Needed: a cover for the top of the left half of a robot's shin, where the knee drive sits. 30 a year, indoor use, painted to match its neighbours.

Datum: knee axis on the leg's middle plane; x outward, y rearward, z up the shin, mm.
- Inside: a plate ring of 61 radius, x 104 to 124, with M3 threads in its outer face at y ±54.5, z 0. Further in lies a gear 120 across.
- The thigh turns through 145° on a disc 84 across, which comes out at x 125. The thigh's plate begins at x 129, and its cover, 71.5 in inside radius round the knee, is open from x 45 to 131 to let the shin pass.
- Below, the shin covers end at z -60. The outline runs on from them: 66 radius round the knee, flat front at y -66, rear straight, on the tangent from there to the covers' hollow of R80 about y 132, z -130, outer face x 127.5, edges chamfered 4.
- It comes on from the outside after the drive is fitted.

The gap outside decides the fixing. From the ring's face at x 124 to the turning thigh plate at x 129 there are only 5 mm. The hood's face ends at x 127.5, which leaves 1.5 mm, so no screw head may stand out. Two countersunk M3 screws hold it, each on a 10 mm pad that closes the 1 mm between wall and ring.

A hole of 87 mm lets the thigh's disc turn with 1.5 mm all round. The inner side is open from x 51.5, so the hood slides over the drive in one straight move.

The wall is 2.5 mm. That puts the inside at 63.5 mm radius, 2.5 mm clear of the plate ring's rim. At the ring's outer edge, x 124, the chamfer inside the hood comes closer and leaves only 0.5 mm. The curved, chamfered shell is printed in PA12 powder; 30 a year would not repay a mould. The lower edge is cut square at z -58.5, 1.5 mm above the shin covers. These are screwed on 323 mm further down, and at the 0.3% usual for printed PA12 their ends can stand 1 mm too high: they would keep a hood that reached down to z -60 off its threads. The hood's own edge can come 0.2 mm too low, which leaves 0.3 mm for the paint on both edges.

CAD program (build123d, mm):

```python
"""Knee hood left. Here z = 0 is the ankle's axis, 405 below the knee axis that the brief measures from."""

import math
from functools import cache
from typing import NamedTuple
from build123d import *

SHIN = 405
LEG_FACE = 125
WALL = 2.5  # printed covers
CLEAR = {2: 2.4, 2.5: 2.9, 3: 3.4, 4: 4.5, 5: 5.5, 6: 6.6, 8: 9, 10: 11}
COVER_SCREW, COUNTERSINK = 3, 1.12  # a countersink's radius, over the screw's diameter


class Module(NamedTuple):
    """One size of joint module. Its frame: the output face on z = 0, looking up; the motor below."""

    size: int  # of the strain wave gear
    ratio: int
    rated: int
    peak: int
    speed: int
    d: int  # gear housing
    length: int
    pcd: int
    screw: float
    nose_d: int  # pilot round the crossed roller bearing
    nose: int
    out_d: int
    out_pcd: int
    out_screw: int
    pilot: int  # recess in the output
    bore: int  # for cables
    body_d: int  # motor housing
    flange: int
    stator_d: int
    stack: int
    winding: float
    gap_d: int
    rotor_bore: int
    torque: float
    bearing: tuple
    brake: int
    coil: int  # the brake's watts while it opens
    board_d: int
    post_pcd: int
    cup: float = 0  # the flexspline's length, where it begins inside the nose
    teeth: int = 8  # width of the gear's teeth
    nest: float = 0  # how far the rear bearing reaches in under the winding
    discs: int = 1  # of the brake
    kind: str = ""  # S is slim, and W has the wide output bearing

    @property
    def tag(self):
        return f"{self.size}{self.kind}"

    @property
    def wide(self):
        return self.kind == "W"

    @property
    def heavy(self):
        """The ankle's size: its cup is wider than its motor, and twelve screws pass through both to the link."""
        return self.size == 40

    @property
    def spigot_d(self):
        """Where the motor housing centres in the gear's ring."""
        return HEAVY_SPIGOT if self.heavy else self.body_d

    @property
    def seat(self):
        return -OUTPUT_PROUD - self.nose

    @property
    def back(self):
        return self.seat - self.length

    @property
    def mouth(self):
        return self.back + SPIGOT + 0.2

    @property
    def root(self):
        """The closed end of the flexspline's cup."""
        return self.mouth + self.cup if self.cup else self.seat - 0.6

    @property
    def shield(self):
        return self.back + SHIELD_GAP

    @property
    def wave(self):
        """Where the wave generator's hub begins, ahead of the front bearing and its lip."""
        return self.shield + self.bearing[2] + LIP + SHIELD_GAP

    @property
    def ring_d(self):
        return ENCODER[self.board_d][0]

    @property
    def stack_top(self):
        return self.back - self.winding

    @property
    def stack_bottom(self):
        return self.stack_top - self.stack

    @property
    def wall(self):
        return self.stack_bottom - self.winding - 1

    @property
    def race(self):
        """The shoulder of the rear bearing."""
        return self.wall - 1 + self.nest

    @property
    def tail(self):
        return self.race - self.bearing[2]

    @property
    def board(self):
        return self.tail - self.brake - STANDOFF

    @property
    def end(self):
        return self.board - BOARD - BOARD_ROOM - END_WALL

    @property
    def dowel(self):
        return self.out_screw - 1

    @property
    def rear_dowel(self):
        """How far the ring's dowel stands out behind the housing's flange: only the arm's sizes are also held from there."""
        return self.screw if self.size in (17, 20, 25) else 0

    @property
    def keeper(self):
        """The three screws between motor and gear: in the sizes that a link holds from behind, they are smaller and countersunk."""
        return {17: 2.5, 20: 2.5, 25: 3}.get(self.size, self.screw)

    @property
    def wire(self):
        """Outside of a phase lead: 0.5 mm2 for the small motors, 1.5 mm2 for the large."""
        return WIRE if self.board_d < 60 else 1.9


OUTPUT_PROUD = 1
SPIGOT = 2
STANDOFF = 5
BOARD = 1.6
BOARD_ROOM = 5.4
END_WALL = 1.5
SHIELD_GAP = 0.5
LIP = 1
ENCODER = {49: (29, 11.24, 1.28), 70: (34.5, 13.48, 1.5)}
WIRE = 1.3
M32 = Module(32, 160, 178, 459, 75, 120, 32, 109, 5, 96, 20, 84, 68, 8, 48, 16, 92, 6, 85, 20, 4, 63, 51, 2.1, (25, 37, 7), 13, 14, 70, 60, 37.8, 14, 4, 2)
HEAVY_SPIGOT = 106
SHIN_SIDE = [(0, 0, 66), (51, 115, 40), (132, 275, -80), (0, SHIN, 66)]
SHIN_HALF = [(168, -80), (168, 95, 150), (127.5, 285, 150), (127.5, 480)]
SHIN_WINDOW = [(28, 116, 8), (47, 148, 20), (47, 500)]
SHIN_SPLIT = 345
HOOD_GAP = 1.5  # over the shin covers' ends, which can stand 1 mm too high as printed
FOOT_SLOT_X, FOOT_SLOT_Z = (60, 127), (50, -14)
LEG_EDGE = 4
CAP_MOUTH = 64
CAP_SCREW_PCD = 88
ADD, CUT, COMMON = Mode.ADD, Mode.SUBTRACT, Mode.INTERSECT
FAR = 900


def across(axis, at=0):
    """The sketch plane square to an axis: (y, z) across x, (x, z) across y, (x, y) across z."""
    return {"x": Plane.YZ.offset(at), "y": Plane.XZ.offset(-at), "z": Plane.XY.offset(at)}[axis]


def facing(origin, z, x=None):
    """A frame at origin whose z looks along the given way."""
    return Location(Plane(origin, x_dir=x or ((0, 1, 0) if z[0] else (1, 0, 0)), z_dir=z))


def both_sides(half):
    """A symmetric outline from its right half."""
    return [*half, *[(-p[0], *p[1:]) for p in reversed(half)]]


def belt(discs, inset=0):
    """The face inside a belt that runs anticlockwise round discs (u, v, radius)."""
    discs = [(Vector(u, v), r - inset) for u, v, r in discs]
    runs = [math.atan2((b - a).Y, (b - a).X) + math.asin((p - q) / (b - a).length) for (a, p), (b, q) in zip(discs, discs[1:] + discs[:1])]
    edges = []
    for k, (centre, r) in enumerate(discs):
        def rim(angle, centre=centre, r=r):
            return centre + Vector(math.sin(angle), -math.cos(angle)) * r
        turn = (runs[k] - runs[k - 1]) % math.tau - (math.tau if r < 0 else 0)
        if r:
            edges.append(Edge.make_three_point_arc(rim(runs[k - 1]), rim(runs[k - 1] + turn / 2), rim(runs[k])))
        edges.append(Edge.make_line(rim(runs[k]), rim(runs[k], *discs[(k + 1) % len(discs)])))
    return Face(Wire(edges))


def outline(points, inset=0):
    """The face inside a polygon of corners (u, v) or (u, v, radius)."""
    if sum(a[0] * b[1] - a[1] * b[0] for a, b in zip(points, points[1:] + points[:1])) < 0:
        points = points[::-1]
    discs = []
    for before, here, after in zip(points[-1:] + points, points, points[1:] + points[:1]):
        a, b = (Vector(*here[:2]) - Vector(*before[:2])).normalized(), (Vector(*after[:2]) - Vector(*here[:2])).normalized()
        way = math.copysign(1, a.cross(b).Z)
        r = way * max(here[2] - way * inset, 0.5) if len(here) > 2 else 0
        centre = Vector(*here[:2]) + Vector(-a.Y - b.Y, a.X + b.X) * ((r + inset) / (1 + a.dot(b)))
        discs.append((centre.X, centre.Y, r))
    return belt(discs)


def rectangle(u0, u1, v0, v1, r=0, inset=0):
    return outline([(u, v, r) if r else (u, v) for u, v in ((u0, v0), (u1, v0), (u1, v1), (u0, v1))], inset)


def disc(d, u=0, v=0):
    return Face(Wire.make_circle(d / 2, Plane((u, v, 0))))


def prism(sketch, axis, start=-FAR, end=FAR, mode=ADD):
    """Extrudes one sketch or several along an axis, from start to end."""
    faces = [across(axis, start) * f for s in (sketch if isinstance(sketch, list) else [sketch]) for f in s.faces()]
    return extrude(faces, amount=end - start, dir=[axis == a for a in "xyz"], mode=mode)


def spin(section, places=(Location(),), mode=ADD):
    """Revolves a section of corners (radius, z) about the z axis of each place."""
    solid = Solid.revolve(Plane.XZ * outline(section), 360, Axis.Z)
    return add([place * solid for place in places], mode=mode)


def keep(x=(-FAR, FAR), y=(-FAR, FAR), z=(-FAR, FAR)):
    """Trims the part to a box."""
    prism(rectangle(*x, *y), "z", *z, mode=COMMON)


def side_edges(part, beyond):
    """The long edges between a leg link's sides and its front and back."""
    def is_side(face):
        return abs(face.normal_at().X) > 0.3 and abs(face.center().X) > beyond
    sides = [e for f in part.faces() if is_side(f) for e in f.edges()]
    return [e for e in sides if sum(e.is_same(o) for o in sides) == 1]


@cache
def shin_body(inset=0):
    with BuildPart() as body:
        prism(belt(SHIN_SIDE, inset), "x")
        prism(outline(both_sides(SHIN_HALF), inset), "y", mode=COMMON)
        prism(outline(both_sides(SHIN_WINDOW), -inset), "y", mode=CUT)
        chamfer(side_edges(body.part, 20), LEG_EDGE - inset / 2)
    return body.part


def countersunk(places, m, depth):
    spin([(0, 0), (0, -depth), (CLEAR[m] / 2, -depth), (CLEAR[m] / 2, CLEAR[m] / 2 - COUNTERSINK * m), (COUNTERSINK * m, 0)], places, CUT)


SEAT_X = (LEG_FACE + M32.seat, LEG_FACE - OUTPUT_PROUD)


def cap_screws(x, angles, pcd=CAP_SCREW_PCD, z=0, side=1):
    """Cover screws on a circle about a leg axis; angles run from the link's line toward its front."""
    return [facing((side * x, -pcd / 2 * math.sin(math.radians(a)), z + pcd / 2 * math.cos(math.radians(a))), (side, 0, 0)) for a in angles]


HOOD_ANGLES = (90, 270)


def flat_screw_pads(places, thick):
    spin([(0, 0), (5, 0), (5, thick - 1), (0, thick - 1)], places)
    countersunk([p * Pos(0, 0, thick) for p in places], COVER_SCREW, thick)


@cache
def shin_shell():
    (x0, x1), (front, back) = FOOT_SLOT_X, FOOT_SLOT_Z
    with BuildPart() as shell:
        add(shin_body())
        add(shin_body(WALL), mode=CUT)
        prism([rectangle(s * x0, s * x1, -FAR, front, 8) for s in (1, -1)], "y", -FAR, 0, CUT)
        prism([rectangle(s * x0, s * x1, -FAR, back, 8) for s in (1, -1)], "y", 0, FAR, CUT)
        prism(disc(CAP_MOUTH), "x", mode=CUT)
    return shell.part


@cache
def make_knee_hood(side):
    """Closes the top of one of the shin's two legs."""
    with BuildPart() as hood:
        add(shin_shell())
        keep(x=(SHIN_WINDOW[-1][0] + WALL + 2, FAR), z=(SHIN_SPLIT + HOOD_GAP, FAR))
        prism(disc(M32.out_d + 3, 0, SHIN), "x", mode=CUT)
        flat_screw_pads(cap_screws(SEAT_X[1], HOOD_ANGLES, M32.pcd, SHIN), SHIN_HALF[-1][0] - SEAT_X[1])
        if side < 0:
            mirror(about=Plane.YZ, mode=Mode.REPLACE)
    return hood.part


result = make_knee_hood(1)
```
